In a hand prosthesis, a soft silicone socket has to be joined to the stiff shell around it by M4 screws with 4 mm of thread, and this piece gives each screw its hold in the silicone. The silicone is about 4.8 mm thick at these places and is cast around the piece, which is primed for it; at least 1.5 mm must remain toward the skin. The screw's head seats 1.75 mm above the silicone's outer face, in a shell with a 6.4 mm hole. A 20 kg bag puts 49 N on each, along the wall, and tightening must not turn it. It lives in sweat, and 800 are needed a year.

The piece must hold a thread in a material that can't, and stay clear of the skin. It is turned from 303 stainless, which machines well, then drilled, tumbled and passivated. That is not enough against sweat: the sulphur that makes 303 easy to machine also lets salt pit it, passivated or not. Before the piece is made, the steel must be changed to 316L, which is slower to machine but withstands sweat.

A 6 mm sleeve with a through M4 thread is 4.7 mm long. The 4 mm screw therefore ends inside it and never reaches the silicone. As the thread is open at the bottom, a screw run through to that end must fill it during casting, or the silicone would rise into it. The sleeve's top stands level with the screw's seat, so the head tightens on metal instead of squeezing the soft wall.

At the bottom is a flange 12 mm across and 0.5 mm thick. It reaches 4.7 - 1.75 = 2.95 mm into the silicone and leaves about 1.8 mm under it. Six 1.8 mm holes in the flange let the silicone run through, which keys the piece against turning and pulling out. Alone, these six pegs of 2.54 mm², 4.4 mm from the axis and sheared at both faces of the flange, would bear 500 / (2 x 6 x 2.54 x 4.4) = 3.7 MPa when the screw is tightened to 0.5 N m. Silicone tears at 5 to 10 MPa, but the holes' 0.5 mm edges would press on the pegs with 500 / (6 x 1.8 x 0.5 x 4.4) = 21 MPa and cut into them. The piece is therefore primed before casting: the bond on the flange's two faces takes the same torque at about 0.7 MPa. The screw must not be tightened further.

CAD program (FreeCAD, mm):

```python
"""Anchor. z = 0 is the sleeve's top, where the screw's head seats; the silicone's outer face lies at z = -1.75."""

import FreeCAD as App
import Part
from FreeCAD import Vector

ANCHOR_D, ANCHOR_FLANGE, ANCHOR_FLANGE_T, ANCHOR_H = 6, 12, 0.5, 4.7  # sleeve nuts, their flanges cured into the silicone
ANCHOR_KEYS, ANCHOR_KEY_R, ANCHOR_KEY_D = 6, 4.4, 1.8  # the silicone runs through these holes


def anchor_blank():
    base = Vector(0, 0, -ANCHOR_H)
    sleeve = Part.makeCylinder(ANCHOR_D / 2, ANCHOR_H, base)
    flange = Part.makeCylinder(ANCHOR_FLANGE / 2, ANCHOR_FLANGE_T, base)
    blank = sleeve.fuse(flange).removeSplitter()
    key = Part.makeCylinder(ANCHOR_KEY_D / 2, ANCHOR_H + 2, Vector(ANCHOR_KEY_R, 0, -ANCHOR_H - 1))
    keys = [key.rotated(Vector(0, 0, 0), Vector(0, 0, 1), i * 360 / ANCHOR_KEYS) for i in range(ANCHOR_KEYS)]
    return blank.cut(keys)


bore = Part.makeCylinder(2, ANCHOR_H + 2, Vector(0, 0, -ANCHOR_H - 1))  # M4

result = anchor_blank().cut(bore)
Part.show(result)
```
